A belt drives the bend gear in a robot's wrist. This shaft links the belt pulley to the gear's cam. Distances run from the gear-side face of the front bearing, plus toward the gear.

- Two ball bearings, 4 x 9 x 4, at 0 to -4 and at -6.5 to -10.5. A spring loads them against each other. They go on from the pulley's end.
- Pulley: D-shaped bore of 4 mm, flat 1.6 mm from the axis, 5 mm long, standing against the rear bearing.
- Cam: the same D bore, from +0.6 to +4.6.
- Pulley and cam are bonded on with retaining compound; their bores are 0.02 mm over size for it.
- The gear's output side turns slowly at +5.5 and must not be touched.
- Torque up to 0.06 N m, at 5,100 rpm.
- It runs in grease at the cam.
- One per robot; 200 robots a year.

Bearings and bores set the diameter at 4 mm, which is ample: taking only 3.6 mm at the flats, 16·60/(π·3.6³) = 7 MPa. C45 turned from bar does it, with the bearing seat and tail ground in one set-up.

A collar 5.4 mm across and 0.6 mm thick sits between front bearing and cam. The bearing's inner ring stops against one side and the cam against the other, so both find their places without measuring.

The bearing seat is 4.005 mm, a light grip on the inner rings. Behind it the tail is ground to 3.98 mm, so both bearings slip over the pulley's place before they are pressed.

Each end has a flat 1.6 mm from the axis, which turns pulley and cam. The shaft is 20.5 mm long and ends at +5, 0.5 mm short of the gear's output.

The part in CadQuery (millimetres):

```python
"""Input shaft. z = 8 is the gear-side face of the front bearing, and z points toward the gear."""

import cadquery as cq

SHAFT_FIT = 0.005

GEAR_8_LENGTH = 15
GEAR_8_WAVE_FROM = 8.6
GEAR_PILOT_DEPTH = 2
SMALL_SHAFT_D = 4
SMALL_SHAFT_FLAT = 1.6
SMALL_COLLAR_D = 5.4
SMALL_JOURNAL, SMALL_TAIL, SMALL_COLLAR = SMALL_SHAFT_D + SHAFT_FIT, SMALL_SHAFT_D - 0.02, 0.6

INPUT_CAP = 2.5
INPUT_END = -7.5
INPUT_TIP = GEAR_8_LENGTH - GEAR_PILOT_DEPTH


def flat_cutter(z0, z1):
    return cq.Workplane("XY", origin=(SMALL_SHAFT_FLAT, 0, z0)).box(
        3 - SMALL_SHAFT_FLAT, 6, z1 - z0, centered=(False, True, False)
    )


# Behind the step the shaft is ground smaller, so that the bearings slip over it.
shaft = (
    cq.Workplane("XZ")
    .polyline([
        (0, INPUT_END),
        (SMALL_TAIL / 2, INPUT_END),
        (SMALL_TAIL / 2, -INPUT_CAP),
        (SMALL_JOURNAL / 2, -INPUT_CAP),
        (SMALL_JOURNAL / 2, GEAR_8_WAVE_FROM - SMALL_COLLAR),
        (SMALL_COLLAR_D / 2, GEAR_8_WAVE_FROM - SMALL_COLLAR),
        (SMALL_COLLAR_D / 2, GEAR_8_WAVE_FROM),
        (SMALL_SHAFT_D / 2, GEAR_8_WAVE_FROM),
        (SMALL_SHAFT_D / 2, INPUT_TIP),
        (0, INPUT_TIP),
    ])
    .close()
    .revolve(360, (0, 0), (0, 1))
    .faces("<Z or >Z")
    .edges()
    .chamfer(0.3)
    .cut(flat_cutter(GEAR_8_WAVE_FROM, GEAR_8_LENGTH))
    .cut(flat_cutter(INPUT_END, -INPUT_CAP))
)

result = shaft
```
